This part closes the top of a pallet truck's welded chassis and carries the mast and power electronics; 300 a year. Take the truck's centre line and the front face of the chassis bulkhead as datum. The chassis offers M6 threads 202.5 mm either side, at 147 and 22 forward, and 170 either side, 7.5 aft. The mast's foot has M8 screws 108 either side, 26 aft, which go on into the chassis, and 135 either side, 73 aft, which do not.

A steering motor and an encoder below must lift out upwards. Their round bodies are 60 mm across, 126 either side and 51 forward; their flanges are 64 mm square. The traction motor between them comes out the same way. The covers leave 428 mm either side, 273 forward and 92 aft. Their corners are cut: from 181 forward at the sides they slant in to the front at 30 degrees to the bulkhead, and from 83 aft to the rear at 17. Someone may push the mast with 300 N, 0.93 m above the plate. Cables rise through it. A tray with more electronics lies over the motors, on M6 screws 178 either side, 236 and 52 forward. M5 screws hold the covers, at 273 either side and 236 forward, 356 and 188 forward, 411 and 116 forward, 411 and 54 aft, and 213 and 74 aft; and two fans, at 378 either side, 50 and 14 forward.

The plate ties the chassis walls together and must hold threads, so it is 10 mm S235, laser-cut, drilled and tapped. Ten millimetres gives the mast's rear M8 screws a usable thread without nuts, which nobody could reach later. The front pair passes through 9 mm holes into the chassis, so the mast's 280 N m does not rest on the plate alone.

The opening is 324 mm wide, runs out through the front edge and ends 16 mm ahead of the bulkhead. Its R35 corners lie concentric with the steering motor and the encoder and leave 5 mm round their bodies. Once lifted, each moves about 15 mm forwards so that its square flange passes too.

The outline is 846 mm wide and follows the covers without touching them. Six 6.6 mm holes take the chassis screws. Two 26 mm and four 36 mm holes take grommets for the cables, and tapped holes along the sides hold the electronics directly. Four M6 threads beside the opening hold the tray, and fourteen M5 threads the covers and fans.

The model, in build123d:

```python
"""Bridge plate.

x runs across from the truck's centre line, y aft from the bumper's nose, z up from the floor. The bulkhead's front face is at y = 322.
"""

import math
from build123d import *

SIDES = (-1, 1)  # left, right
HALF, NOSE, REAR = 431, 24, 420  # side panels, foot of the front cover, rear wall
LEAN, FACET = 2.5, 30  # the front leans back; the facets beside it
CORNER_Y, CORNER_R = 139, 40
CREASE_R = 14
SIDE_END = 407
REAR_X = 389
SEAM_Z = 137
PANEL = 2
SHELL = 3
LED_Z = 641
BLOCK_HOLE = 30
BLOCK_U = (-140, -45)
TAB_HOLE = 18
TAB_Y = (215, 385)
HOOK_SLOT = 9
REAR_COVER_HALF = 195
BRIDGE_Z, BRIDGE_T = 556, 10
BRIDGE_TOP = BRIDGE_Z + BRIDGE_T
OPENING_HALF, OPENING_END, OPENING_R = 162, 306, 35  # in the bridge plate: both motors and the brake lift through it
TRAY_HALF = 188
TRAY_BOLTS = [(178, 86), (178, 270)]
BULKHEAD_Y, BULKHEAD_T = 322, 15
UPRIGHT_X = 98
UPRIGHT_T = 20
PARTITION_X = 195
PARTITION_T = 15
PARTITION_BOLTS, BULKHEAD_BOLT_X = (175, 300), 170
FOOT_BOLTS = [(UPRIGHT_X + UPRIGHT_T / 2, 348), (135, 395)]
UNITS = {
    "Traction drive": (105, 115, 120, 84, 45, 5, 2),
    "Steering drive": (110, 245, 100, 70, 35, 5, 1),
    "Safety controller": (-100, 112, 140, 80, 55, 9, 3),
    "Computer": (-285, 278, 124, 116, 55, 4, 2),
    "Ethernet switch": (-290, 376, 90, 50, 25, 4, 1),
    "Converter 24 V": (296, 378, 96, 50, 30, 4, 1),
    "Converter 12 V": (290, 322, 96, 40, 25, 3, 1),
    "Main fuse": (300, 180, 110, 30, 28, 6, 1),
    "Branch fuses": (97, 305, 100, 30, 28, 5, 1),
    "Minus busbar": (105, 183, 130, 28, 25, 8, 1),
    "Supply terminals": (0, 222, 56, 28, 22, 4, 1),
    "CAN hub": (-88, 176, 100, 28, 22, 8, 1),
    "Sensor box": (-97, 310, 100, 28, 22, 7, 1),
    "Precharge relay": (241, 136, 50, 34, 30, 3, 1),
}
ON_TRAY = [name for name, (x, *_) in UNITS.items() if abs(x) < TRAY_HALF]
ON_BRIDGE = [name for name in UNITS if name not in ON_TRAY]
CONTACTORS, CONTACTOR_HOLES = [(-270, 185), (255, 245), (328, 245)], 56  # pump, main, charge
SOUNDER_AT = (208, 250)
FAN_AT = (395, 290, 655)
FAN_FOOT = 17
GROMMETS = (26, 36)
CABLE_HOLES = {26: [(-178, 305), (178, 305)], 36: [(-232, 138), (305, 128), (-228, 88), (228, 88)]}
CLEAR = {3: 3.4, 4: 4.5, 5: 5.5, 6: 6.6, 8: 9, 10: 11}
SUB = Mode.SUBTRACT


def sin(angle):
    return math.sin(math.radians(angle))


def cos(angle):
    return math.cos(math.radians(angle))


def tan(angle):
    return math.tan(math.radians(angle))


def level(z):
    """Sketch plane for (x, y), looking up."""
    return Plane.XY.offset(z)


def both(points):
    """The points on the left, then on the right."""
    return [(s * p[0], *p[1:]) for s in SIDES for p in points]


def symmetric(points):
    """A right half, continued back down the left."""
    return list(points) + [(-p[0], *p[1:]) for p in reversed(points)]


def outline(corners):
    """A polygon of (u, v) or (u, v, corner radius)."""
    spots, ends, arcs = [Vector(*c[:2]) for c in corners], [], []
    for k, corner in enumerate(corners):
        here, r = spots[k], corner[2] if len(corner) > 2 else 0
        back, on = (spots[k - 1] - here).normalized(), (spots[(k + 1) % len(spots)] - here).normalized()
        half = back.get_angle(on) / 2
        ends.append((here + back * (r / tan(half)), here + on * (r / tan(half))))
        arcs.append([Edge.make_three_point_arc(ends[k][0], here + (back + on).normalized() * (r / sin(half) - r), ends[k][1])] if r else [])
    edges = [e for k in range(len(spots)) for e in (Edge.make_line(ends[k - 1][1], ends[k][0]), *arcs[k])]
    return Face(Wire(edges))


def oblong(u0, v0, u1, v1, r=0):
    return outline([(u0, v0, r), (u1, v0, r), (u1, v1, r), (u0, v1, r)])


def slab(plane, face, t, mode=Mode.ADD):
    """Extrudes a face from the plane along its normal."""
    extrude(plane * face, amount=abs(t), dir=plane.z_dir * math.copysign(1, t), mode=mode)


def sunk(plane, points, profile):
    """Cuts a hole of that (radius, depth) profile at each point, against the plane's normal."""
    tool = Solid.revolve(Plane.XZ * outline([(r, -depth) for r, depth in profile]), 360, Axis.Z)
    add([tool.moved(plane.location * Pos(*p[:2])) for p in points], mode=SUB)


def holes(plane, points, d, depth):
    sunk(plane, points, [(0, 0), (d / 2, 0), (d / 2, depth), (0, depth)])


def front_y(z):
    return NOSE + (z - SEAM_Z) * tan(LEAN)


def plan(z, crease, inset=0.0):
    """Right half of the body's outline at that height: crease, corner."""
    front, side = front_y(z) + inset / cos(LEAN), HALF - inset
    corner = CORNER_Y + inset * tan((90 - FACET) / 2)
    return [(side - (corner - front) / tan(FACET), front, crease - inset), (side, corner, CORNER_R - inset)]


def facet_place(s):
    """At the corner's centre: x along the facet towards the corner, y into the body."""
    centre = (s * (HALF - CORNER_R), CORNER_Y + CORNER_R * tan((90 - FACET) / 2), LED_Z)
    return Pos(centre) * Rot(0, 0, s * FACET) * Rot(0, 90 - 90 * s, 0)


def on_facet(s, u, depth, z):
    """A point u along the facet and depth behind its outside; and the way into the body."""
    spot = (facet_place(s) * Pos(u, depth - CORNER_R, 0)).position
    return Vector(spot.X, spot.Y, z), Vector(-s * sin(FACET), cos(FACET), 0)


def unit_screws(names):
    return [(x + s * (length / 2 + 6), y) for x, y, length, *_ in map(UNITS.get, names) for s in SIDES]


BRIDGE_BOLTS = both([(PARTITION_X + PARTITION_T / 2, y) for y in PARTITION_BOLTS] + [(BULKHEAD_BOLT_X, BULKHEAD_Y + BULKHEAD_T / 2)])
UNIT_SCREWS = unit_screws(ON_BRIDGE) + [(x, y + s * CONTACTOR_HOLES / 2) for x, y in [*CONTACTORS, SOUNDER_AT] for s in SIDES]
FAN_SCREWS = both([(FAN_AT[0] - FAN_FOOT, FAN_AT[1] + s * 18) for s in SIDES])
SIDE_TABS = both([(HALF - PANEL - TAB_HOLE, y - HOOK_SLOT) for y in TAB_Y])
REAR_TABS = both([(REAR_COVER_HALF + TAB_HOLE, 396)])
BLOCK_SCREWS = [tuple(on_facet(s, u, SHELL + BLOCK_HOLE, 0)[0])[:2] for s in SIDES for u in BLOCK_U]

edge = plan(BRIDGE_Z, CREASE_R, 8) + [(HALF - 8, SIDE_END - 6, 4), (REAR_X - 4, REAR - 8, 4)]
with BuildPart() as p:
    top = level(BRIDGE_TOP)
    slab(top, outline(symmetric(edge)), -BRIDGE_T)
    slab(top, oblong(-OPENING_HALF, 0, OPENING_HALF, OPENING_END, OPENING_R), -BRIDGE_T, SUB)
    for d in GROMMETS:
        holes(top, CABLE_HOLES[d], d, BRIDGE_T)
    holes(top, BRIDGE_BOLTS, CLEAR[6], BRIDGE_T)
    holes(top, both(FOOT_BOLTS[:1]), CLEAR[8], BRIDGE_T)
    holes(top, both(FOOT_BOLTS[1:]), 8, BRIDGE_T)
    holes(top, BLOCK_SCREWS + SIDE_TABS + REAR_TABS + FAN_SCREWS, 5, BRIDGE_T)
    holes(top, UNIT_SCREWS, 4, BRIDGE_T)
    holes(top, both(TRAY_BOLTS), 6, BRIDGE_T)

result = p.part
```
